This housing holds a cloth cutter's worm drive and everything round its 65 mm blade. Millimetres from the worm's axis at the handle ring's face; x rearward, z toward the blade.

Worm: 12 diameter, from x −42.5; two 16 bearings, x −18.15 to −2.15.
Spindle at (−35, −16): 24 wheel, z ±4; 16 bearing, z −12.3 to −7.3; 26 bearing, z 5.7 to 10.7; blade from z 11.5.
Ring: M4 at y ±15; a 15.98 spigot enters the worm's bore by 2.
Foot: M3 at (−16.2, −25.7) and (−13.7, −16.6), z 3.5; leg 8.6 wide, ending 4.5 past the second hole.
Guards: M2.5 at (−65.9, 1.9, 11) and (−8.2, 9.8, 13.5); a skirt rests at z 5 against the ring.
Oil felt: 6.6 diameter at (−52.6, −1.2).
Locking pin: (−52.7, −12.6).
Sharpener rod: 7.4 diameter, through (−35, 21, 11.5), leaning 15° toward +y below.

Cloth passes on the −y side, so stay small there. Blade torque 0.4 N m; linty air; 20,000 a year.

So many seats at odd places suit a casting, and 20,000 a year pays for the die. I use A380 aluminium, with one slide for the worm's tunnel. Seats and holes are machined afterwards.

The spindle's bore steps from 26.01 mm down to 16.01 mm, so both seats are bored from the blade's side. A groove above the lower seat takes a circlip that holds that bearing. The worm's seat is also 16.01 mm; outer rings slide into all three past 0.4 mm lead-ins.

The cup round the spindle has a radius of 15 mm. With draft, that leaves 1.6 to 1.8 mm of wall outside the large bearing, and I go no bigger because of the cloth. The foot sits on a raised strip 7.2 mm wide, cast with 0.4 mm of stock and milled. The leg's rear corner overhangs the strip and reaches over the M4 boss at y −15, whose crest is cast at z 3.9 and would hold that corner up by 0.4 mm. So the strip's milling also takes that crest down to z 3.5, from the boss's front end to x −8; 1.5 mm of wall stays over the thread.

The felt's pocket is drilled to 6.5 mm, so it grips the 6.6 mm felt when the blade is off. The rod's guide is bored to 7.5 mm at the 15 degree lean. An M3 hole beside the worm lets grease in.

The model, in CadQuery:

```python
"""Gear head."""

from math import cos, radians, sin, tan
import cadquery as cq


def slope(angle):
    return tan(radians(angle))


def polar(r, angle, about=(0, 0)):
    return about[0] + r * cos(radians(angle)), about[1] + r * sin(radians(angle))


ALONG_X = cq.Location((0, 0, 0), (0, 90, 0))  # turns a piece's z to +x
DRAFT = 2
CORE_DRAFT = 3
STOCK = 0.4  # on cast faces that are machined
BLADE_AT = (-35, -16)
BLADE_TURN = 169
BLADE_Z = 11.5
BEVEL = 15
LOCK_D, LOCK_R = 4, 18
COUNTERSUNK = {1.6: (3, 0.96), 2.5: (4.7, 1.5), 3: (5.6, 1.65), 4: (7.5, 2.2)}  # DIN 965 head diameter and height
BEARING_D = 16
BEARING_W = 5
TOP_BEARING_D = 26
SEAT_D, POCKET_D, LEAD_IN = BEARING_D + 0.01, TOP_BEARING_D + 0.01, 0.4  # H7: the outer rings slide in
SPIGOT_L = 2
SPACER_L = 6
END_PLAY = 0.15
SEAT_X = -SPIGOT_L - END_PLAY - 2 * BEARING_W - SPACER_L
BEARING_TOP = -7.3  # the lower bearing locates the spindle: the bore's circlip lies above it and the spindle's below it
SEAT_Z = BEARING_TOP - BEARING_W
CIRCLIP_D = 16.8
CIRCLIP_SLOT = 1.1
HEAD_HALF, DECK_Z, DECK_Y, HEAD_WALL, SEAM_STEP = 11, 3, -30.5, 3, 0.25
FOOT_SEAT_Z, FOOT_SEAT_W, GUARD_SEAT_Z = 3.5, 7.4, 5
LUG_AT, LUG_SIZE, LUG_CLEAR_R = (-5.3, -27), (9.5, 10, 4), 31
TUBE_R, TUBE_END, CHAMBER_R, CHAMBER_END = 10.5, -47, 6.4, -44
CUP_R, POCKET_Z, NOSE_R, NOSE_Z, THROAT_R = 15, -5, 11, -15, 6.2  # 19 mm of cloth pass under the cup unsqueezed
HEAD_SCREW_Y, HEAD_BOSS_R, HEAD_BOSS_L, HEAD_TAP = 15, 4.2, 12, 8.5
CREST_L, CREST_W = 4, 4  # milled off the screw boss that the foot's leg reaches over, level with the foot's seat
FELT_AT = polar(23, 140, BLADE_AT)
FELT_H = 6
FELT_FLOOR = 0
FELT_BORE, FELT_BORE_L = 6.5, 7.5  # snug on the felt, so that felt and spring stay in when the blade is off
LOCK_AT = polar(LOCK_R, BLADE_TURN, BLADE_AT)
GUARD_TAP, FOOT_TAP = 7, 7.5
GREASE_PORT, OIL_HOLE = cq.Location((-23, 13, 0), (-90, 0, 0)), 2.6  # beside the worm's neck and under the felt
REAR_GUARD_Z = 13.5
FRONT_SCREW_AT, REAR_SCREW_AT = polar(35.7, 150, BLADE_AT), polar(37.2, 44, BLADE_AT)
STONE_AT = (BLADE_AT[0], 21, 11.5)
STONE_D = 18
STONE_FRAME = cq.Location(STONE_AT, (BEVEL, 0, 0))
GUIDE_TOP = -10
GUIDE_END = -20
GUIDE_BORE = 7.5
FOOT_TURN = -15
FOOT_FRAME = cq.Location((-23.1, -56.5, 0), (0, 0, FOOT_TURN))
FOOT_SCREWS = [(-1.3, 31.5), (-1.3, 41)]
FELT_SPRING = (0.4, 4.8, 4, 7.5, BLADE_Z - FELT_H - FELT_FLOOR)
FOOT_HOLES = [(FOOT_FRAME * cq.Location((x, y, 0))).toTuple()[0][:2] for x, y in FOOT_SCREWS]


def placed(piece, location):
    return cq.Workplane(obj=piece.val().moved(location))


def turned(*corners):
    """A solid of revolution about z, from the (radius, z) corners of its half section."""
    return cq.Workplane("XZ").polyline(corners).close().revolve(360, (0, 0, 0), (0, 1, 0))


def boss(r, low, high, angle=DRAFT):
    """A round boss from low to high, of radius r on the parting plane z = 0 and drafted away from it."""
    levels = [low, 0, high] if low < 0 < high else [low, high]
    return turned((0, low), *[(r - abs(z) * slope(angle), z) for z in levels], (0, high))


def drafted(outline, low, high, angle=DRAFT):
    """An outline on the parting plane z = 0, drafted down to low and up to high."""
    solid = cq.Workplane()
    for depth in (low, high):
        if depth:
            solid = solid.union(cq.Workplane().placeSketch(outline).extrude(depth, taper=angle))
    return solid


def slab(x0, x1, y0, y1, low, high, angle=DRAFT):
    """A drafted block between two corners."""
    plan = cq.Sketch().push([((x0 + x1) / 2, (y0 + y1) / 2)]).rect(x1 - x0, y1 - y0)
    return drafted(plan, low, high, angle)


def flush_sink(d):
    """The mouth of the countersink in which a screw's head lies flush."""
    return d + 2 * COUNTERSUNK[d][1]


def countersink(mouth, hole, depth):
    """The hollow of a countersunk hole that runs from the origin to -z; its cone runs on a little above."""
    return turned((0, 0.5), (mouth / 2 + 0.5, 0.5), (hole / 2, (hole - mouth) / 2), (hole / 2, -depth), (0, -depth))


def head_cores():
    # the hollows that the die forms: the worm's tunnel, the gear pocket and the spindle's seat
    seat_r, rise = BEARING_D / 2 - 0.3, slope(1.4)
    tunnel = turned((0, CHAMBER_END), (CHAMBER_R - 1, CHAMBER_END), (CHAMBER_R, CHAMBER_END + 1), (CHAMBER_R + (SEAT_X - CHAMBER_END) * rise, SEAT_X + STOCK),
                    (seat_r + SEAT_X * rise, SEAT_X + STOCK), (seat_r, STOCK), (0, STOCK))
    pocket_r = TOP_BEARING_D / 2 - 0.25
    pocket = turned((0, SEAT_Z + STOCK), (seat_r - 0.4, SEAT_Z + STOCK), (seat_r, POCKET_Z + STOCK), (pocket_r - (HEAD_HALF - POCKET_Z) * slope(2.3), POCKET_Z + STOCK),
                    (pocket_r, HEAD_HALF), (0, HEAD_HALF))
    throat = turned((0, NOSE_Z), (THROAT_R + 0.3, NOSE_Z), (THROAT_R, SEAT_Z + STOCK), (0, SEAT_Z + STOCK))
    return placed(tunnel, ALONG_X), pocket.translate((*BLADE_AT, 0)), throat.translate((*BLADE_AT, 0))


def foot_strip():
    (x0, y0), (x1, y1) = FOOT_HOLES
    length = FOOT_SCREWS[1][1] - FOOT_SCREWS[0][1]
    return cq.Sketch().push([((x0 + x1) / 2, (y0 + y1) / 2)]).slot(length, FOOT_SEAT_W, 90 + FOOT_TURN)


def foot_seat(top):
    # the raised strip under the foot's leg, milled in one setting with the spindle's seats
    return drafted(foot_strip(), 0, top)


def lug_outline(inset):
    width, height, r = LUG_SIZE
    return cq.Sketch().push([LUG_AT]).rect(width - 2 * inset, height - 2 * inset).reset().vertices().fillet(r - inset)


def head_casting():
    # the deck with its wall and the lug beside it; a seam runs round them where the upper half steps in
    head = (
        slab(BLADE_AT[0] + 2, LUG_AT[0], DECK_Y + SEAM_STEP, -TUBE_R + 2, 0, DECK_Z)
        .union(slab(LUG_AT[0] - 1, -1, LUG_AT[1], -TUBE_R + 2, 0, DECK_Z))
        .union(slab(BLADE_AT[0] + 2, LUG_AT[0], DECK_Y, DECK_Y + HEAD_WALL + 0.5, -HEAD_HALF, 0))
        .union(drafted(lug_outline(0), -HEAD_HALF, 0))
        .union(drafted(lug_outline(SEAM_STEP), 0, HEAD_HALF))
        .cut(boss(LUG_CLEAR_R - 0.5, DECK_Z, HEAD_HALF, -CORE_DRAFT).translate((*BLADE_AT, 0)))
        .union(foot_seat(FOOT_SEAT_Z + STOCK))
    )
    for at in FOOT_HOLES:
        head = head.union(boss(3.4, -7, 0).translate((*at, 0)))
    # the gear case
    case = turned((0, STOCK), (TUBE_R, STOCK), (TUBE_R, TUBE_END + 5), (TUBE_R - 1, TUBE_END + 2.5), (TUBE_R - 3.5, TUBE_END + 0.6), (0, TUBE_END))
    head = (
        head.union(placed(case, ALONG_X))
        .union(boss(CUP_R, POCKET_Z - HEAD_WALL, HEAD_HALF).translate((*BLADE_AT, 0)))
        .union(boss(NOSE_R, NOSE_Z, 0).translate((*BLADE_AT, 0)))
        .union(placed(turned((0, -5), (4.3, -5), (4.3, -0.15), (0, 0.35)), GREASE_PORT))
    )
    # a rib and a ledge: the rear guard's skirt stands on the ledge, between the rib and the ring
    head = head.union(slab(-4.4, -1.5, -20, -5, 0, HEAD_HALF)).union(slab(-3, STOCK, -20, -5, 0, GUARD_SEAT_Z))
    for side in (-1, 1):
        screw_boss = turned((0, STOCK), (HEAD_BOSS_R - 0.3, STOCK), (HEAD_BOSS_R - 0.3, 1 - HEAD_BOSS_L), (0, -HEAD_BOSS_L))
        head = head.union(placed(screw_boss, cq.Location((0, side * HEAD_SCREW_Y, 0)) * ALONG_X))
    head = head.union(slab(1.5 - HEAD_BOSS_L, -0.6, -HEAD_SCREW_Y, HEAD_SCREW_Y, -2, 2))
    head = head.union(boss(3.5, 0, REAR_GUARD_Z).translate((*REAR_SCREW_AT, 0)))
    # the arm to the front guard, with the oil felt's pocket and the recess for the locking pin
    web = cq.Sketch().polygon([FRONT_SCREW_AT, LOCK_AT, (TUBE_END + 3, LOCK_AT[1]), (TUBE_END + 3, 6), FRONT_SCREW_AT])
    head = (
        head.union(drafted(web, -1.5, 1.5, CORE_DRAFT))
        .union(slab(FRONT_SCREW_AT[0], TUBE_END + 2.5, FRONT_SCREW_AT[1] - 1.5, FRONT_SCREW_AT[1] + 1.5, -6, 6))
        .union(slab(FELT_AT[0], TUBE_END + 4, FELT_AT[1] - 3, FELT_AT[1] + 3, 0, 8.5))
        .union(boss(3.2, -6.5, HEAD_HALF).translate((*FRONT_SCREW_AT, 0)))
        .union(boss(FELT_BORE / 2 + 2.2, -2.5, HEAD_HALF).translate((*FELT_AT, 0)))
        .union(boss(LOCK_D / 2 + 2.2, -2.5, HEAD_HALF).translate((*LOCK_AT, 0)))
        .cut(boss(FELT_SPRING[1] / 2 + 0.15, FELT_FLOOR, HEAD_HALF, -CORE_DRAFT).translate((*FELT_AT, 0)))
        .cut(boss(OIL_HOLE / 2, -2.5, FELT_FLOOR, -CORE_DRAFT).translate((*FELT_AT, 0)))
        .cut(boss(LOCK_D / 2 - 0.4, 2, HEAD_HALF, -CORE_DRAFT).translate((*LOCK_AT, 0)))
        .cut(boss(1.8, -HEAD_HALF, 0, -CORE_DRAFT).translate((*LUG_AT, 0)))
    )
    # the sharpener's guide
    guide_y = (STONE_FRAME * cq.Location((0, 0, (GUIDE_TOP + GUIDE_END) / 2))).toTuple()[0][1]
    ends = cq.Workplane().circle(STONE_D).extrude(GUIDE_TOP - GUIDE_END)
    guide = (
        boss(6.8, -HEAD_HALF, HEAD_HALF)
        .translate((STONE_AT[0], guide_y, 0))
        .intersect(placed(ends, STONE_FRAME * cq.Location((0, 0, GUIDE_END))))
    )
    head = (
        head.union(guide)
        .cut(boss(1.8, -HEAD_HALF, HEAD_HALF, -CORE_DRAFT).translate((STONE_AT[0], guide_y, 0)))
        .union(slab(STONE_AT[0] - 4.5, STONE_AT[0] + 4.5, TUBE_R - 2, guide_y - 4, -4.5, 0))
    )
    for core in head_cores():
        head = head.cut(core)
    return head


def head_holes():
    """The head's upright tapped holes: mouth, thread, depth of thread."""
    return [((*FRONT_SCREW_AT, HEAD_HALF), 2.5, GUARD_TAP), ((*REAR_SCREW_AT, REAR_GUARD_Z), 2.5, GUARD_TAP), *[((*at, FOOT_SEAT_Z), 3, FOOT_TAP) for at in FOOT_HOLES]]


PITCH = {2.5: 0.45, 3: 0.5, 4: 0.7}


def drilled_depth(d, depth):
    return round(depth + 2 * PITCH[d], 1)


def tapped(d, depth):
    """The hollow of a blind tapped hole that runs from the origin to -z."""
    core, drilled = (d - PITCH[d]) / 2, drilled_depth(d, depth)
    return turned((0, 0), (d / 2, 0), (d / 2, -depth), (core, -depth), (core, -drilled), (0, -drilled - 0.6 * core))


def bored(d, depth):
    """The hollow of a bearing's seat with its lead-in, from the origin to -z."""
    return turned((0, 0), (d / 2 + LEAD_IN, 0), (d / 2, -LEAD_IN), (d / 2, -depth), (0, -depth))


felt_r = FELT_BORE / 2
felt_bore = turned((0, 0), (felt_r, 0), (felt_r, -FELT_BORE_L), (0, -FELT_BORE_L - 0.6 * felt_r))
guide_bore = cq.Workplane().circle(GUIDE_BORE / 2).extrude(GUIDE_TOP - GUIDE_END + 2)

head = (
    head_casting()
    .cut(cq.Workplane("YZ").rect(100, 100).extrude(5))
    .cut(placed(bored(SEAT_D, -SEAT_X), ALONG_X))
    .cut(bored(POCKET_D, HEAD_HALF - POCKET_Z).translate((*BLADE_AT, HEAD_HALF)))
    .cut(bored(SEAT_D, POCKET_Z - SEAT_Z).translate((*BLADE_AT, POCKET_Z)))
    .cut(cq.Workplane(origin=(*BLADE_AT, BEARING_TOP)).circle(CIRCLIP_D / 2).extrude(CIRCLIP_SLOT))
    .cut(cq.Workplane().placeSketch(foot_strip()).extrude(STOCK).translate((0, 0, FOOT_SEAT_Z)))
    .cut(cq.Workplane(origin=(CREST_L / 2 - HEAD_BOSS_L, -HEAD_SCREW_Y, FOOT_SEAT_Z)).rect(CREST_L, CREST_W).extrude(2 * STOCK))
    .cut(felt_bore.translate((*FELT_AT, HEAD_HALF)))
    .cut(placed(guide_bore, STONE_FRAME * cq.Location((0, 0, GUIDE_END - 1))))
)
for side in (-1, 1):
    head = head.cut(placed(tapped(4, HEAD_TAP), cq.Location((0, side * HEAD_SCREW_Y, 0)) * ALONG_X))
head = head.cut(placed(countersink(flush_sink(3), 3, 8), GREASE_PORT))  # M3
for mouth, d, depth in head_holes():
    head = head.cut(tapped(d, depth).translate(mouth))

result = head
```
